- Carries three planet gears in the fast stage of a robot joint's reducer and turns the shaft of the next stage.
- Datum: its front face. Gears of the next stage end at -0.4.
- Shaft: a pressed spline of 32 involute teeth, module 1, shift +0.4, tips 33.4 and roots 30.3 across, reaching from 0 to 3.5.
- Planets: axes on a 72 circle, 120° apart, gears from 3.8 to 9.3.
- Planet bearings: bore 15, width 5, from 4.3 to 9.3. Only the inner ring, up to 17.8 across, may be touched. The bearings must be held endways.
- A fixed lid lies at 10.3. The part floats 0.3 toward it, until its shaft's end meets the driving sun gear at 3.8.
- Peak torque 100 N·m, which is 926 N on each planet; 441 rpm, in grease.
- Quantity: 400 a year.

With 1 mm between the bearings and the lid there is no room for screw heads or clips. I make the bearing studs one with the plate and stake their ends over the inner rings: heads 16.4 across and 0.4 high, which clear the lid by 0.3 at full float. That needs a steel that spreads cold, so C45 stays unhardened. A 12 mm bore through each stud leaves a wall of 1.5 that can be upset.

Studs, arms and centre bore are milled from plate in one set-up, which keeps the three axes true to the centre. The studs are 14.98, so the bearings slide on, and a 17.5 shoulder lifts each inner ring 0.8 off the plate.

The plate is 3.5 thick with three arms 20 wide. In its plane an arm sees 926 × 14 / 233 = 56 MPa at the 44 mm hub. The gear's load acts 4.8 above the plate's middle, so it also twists the arm: 926 × 4.8 / (0.3 × 20 × 3.5²) = 60 MPa of shear, which counts as 105 MPa of tension. That is under a third of the 340 MPa at which normalised C45 yields. The spline is broached 0.02 tight on its flanks, so it presses on without play.

CAD program (CadQuery, mm):

```python
"""First carrier, built up from its front face. Each _Z and _TOP is a height above the joint's output face, which lies 30.9 in front of that."""

import math
import cadquery as cq

PRESS = 0.02


def around(diameter, angles):
    """Points on a circle about the axis."""
    return [(diameter / 2 * math.cos(math.radians(a)), diameter / 2 * math.sin(math.radians(a))) for a in angles]


def spaced(count, first=0):
    return [first + 360 / count * k for k in range(count)]


PLANET_BEARING = (15, 24, 5)
MODULE, PRESSURE_ANGLE = 1, 20
SUN_TEETH, PLANET_TEETH = 32, 40
SHIFT = 0.4  # plus on the suns, minus on planets and ring
BACKLASH = 0.035  # off each gear's teeth: 8 arcmin at the output, and 12 with the play of the planets' bearings
PLANET_PCD = MODULE * (SUN_TEETH + PLANET_TEETH)
FIRST_ANGLES = spaced(3, 60)
SECOND_Z, SECOND_FACE = 16.5, 14  # the next stage's planets
SECOND_TOP = SECOND_Z + SECOND_FACE
CARRIER_Z, CARRIER_T = SECOND_TOP + 0.4, 3.5
CARRIER_TOP = CARRIER_Z + CARRIER_T
FIRST_Z, FIRST_FACE = CARRIER_TOP + 0.3, 5.5  # the suns' hardened ends stop the first carrier's float
RING_TOP = FIRST_Z + FIRST_FACE
PLANET_LIP = FIRST_FACE - PLANET_BEARING[2]
SPLINE_TIP_D, SPLINE_BORE = 33.4, 31  # the second sun's teeth, turned down, are the first carrier's spline
ARM_W, ARM_HUB_D, ARM_FILLET = 20, 44, 8
STUD_D, STUD_SHOULDER_D, STUD_BORE = PLANET_BEARING[0] - 0.02, 17.5, 12  # the bearing slides on
STUD_Z = FIRST_Z + PLANET_LIP
STUD_HEAD_D, STUD_HEAD_T = 16.4, 0.4  # each stud's end is staked over its bearing's inner ring
STUD_BLANK_TOP = RING_TOP + STUD_HEAD_T * (STUD_HEAD_D ** 2 - STUD_BORE ** 2) / (STUD_D ** 2 - STUD_BORE ** 2)


def on_circle(edge, diameter):
    """Whether an upright edge is a corner that lies on this circle."""
    c = edge.Center()
    return abs(2 * math.hypot(c.x, c.y) - diameter) < 1e-3 and (abs(c.y) > 1e-6 or c.x < 0)


def flank(teeth, shift, thinning, root_d, tip_d):
    """An involute flank from root to tip, as (radius, degrees from the tooth's middle)."""
    pressure = math.radians(PRESSURE_ANGLE)
    base = MODULE * teeth / 2 * math.cos(pressure)
    half = (math.pi / 2 + 2 * shift * math.tan(pressure) - thinning / MODULE) / teeth + math.tan(pressure) - pressure
    first, last = (math.sqrt(max((d / 2 / base) ** 2 - 1, 0)) for d in (root_d, tip_d))
    rolls = [first + (last - first) * k / 4 for k in range(5)]
    return [(base * math.hypot(1, t), math.degrees(half - t + math.atan(t))) for t in rolls]


def gear_outline(teeth, shift, thinning, root_d, tip_d):
    """External teeth, or the spaces of internal ones."""
    side = flank(teeth, shift, thinning, root_d, tip_d)

    def at(r, a):
        return around(2 * r, [a])[0]

    outline = cq.Workplane("XY").moveTo(*at(side[0][0], -side[0][1]))
    for middle in spaced(teeth):
        rising, falling = ([at(r, middle + way * a) for r, a in side] for way in (-1, 1))
        root, following = (at(root_d / 2, middle + a) for a in (180 / teeth, 360 / teeth - side[0][1]))
        outline = (
            outline.spline(rising[1:], includeCurrent=True)
            .threePointArc(at(tip_d / 2, middle), falling[-1])
            .spline(falling[-2::-1], includeCurrent=True)
            .threePointArc(root, following)
        )
    return outline.close()


SPLINE_SPACES = (SUN_TEETH, SHIFT, BACKLASH + PRESS, SPLINE_BORE - 0.2, SPLINE_TIP_D - 0.03)  # tight on flanks and tips


def carrier_arms():
    arms = cq.Workplane("XY").circle(ARM_HUB_D / 2).extrude(CARRIER_T)
    for angle in FIRST_ANGLES:
        arms = arms.union(
            cq.Workplane("XY")
            .transformed(rotate=(0, 0, angle))
            .center(PLANET_PCD / 4, 0)
            .slot2D(PLANET_PCD / 2 + ARM_W, ARM_W)
            .extrude(CARRIER_T)
        )
    return arms.edges("|Z").filter(lambda e: on_circle(e, ARM_HUB_D)).fillet(ARM_FILLET)


def studs(diameter, height, z=0):
    return (
        cq.Workplane("XY", origin=(0, 0, z))
        .pushPoints(around(PLANET_PCD, FIRST_ANGLES))
        .circle(diameter / 2)
        .extrude(height)
    )


staked = True

carrier = (
    carrier_arms()
    .union(studs(STUD_SHOULDER_D, STUD_Z - CARRIER_Z))
    .union(studs(STUD_D, (RING_TOP if staked else STUD_BLANK_TOP) - CARRIER_Z))
)
if staked:
    carrier = carrier.union(studs(STUD_HEAD_D, STUD_HEAD_T, RING_TOP - CARRIER_Z))

carrier = (
    carrier.faces(">Z").workplane(origin=(0, 0, 0))
    .pushPoints(around(PLANET_PCD, FIRST_ANGLES))
    .hole(STUD_BORE)
    .faces(">Z").workplane(origin=(0, 0, 0))
    .hole(SPLINE_BORE)
    .cut(gear_outline(*SPLINE_SPACES).extrude(CARRIER_T))
)

result = carrier
```
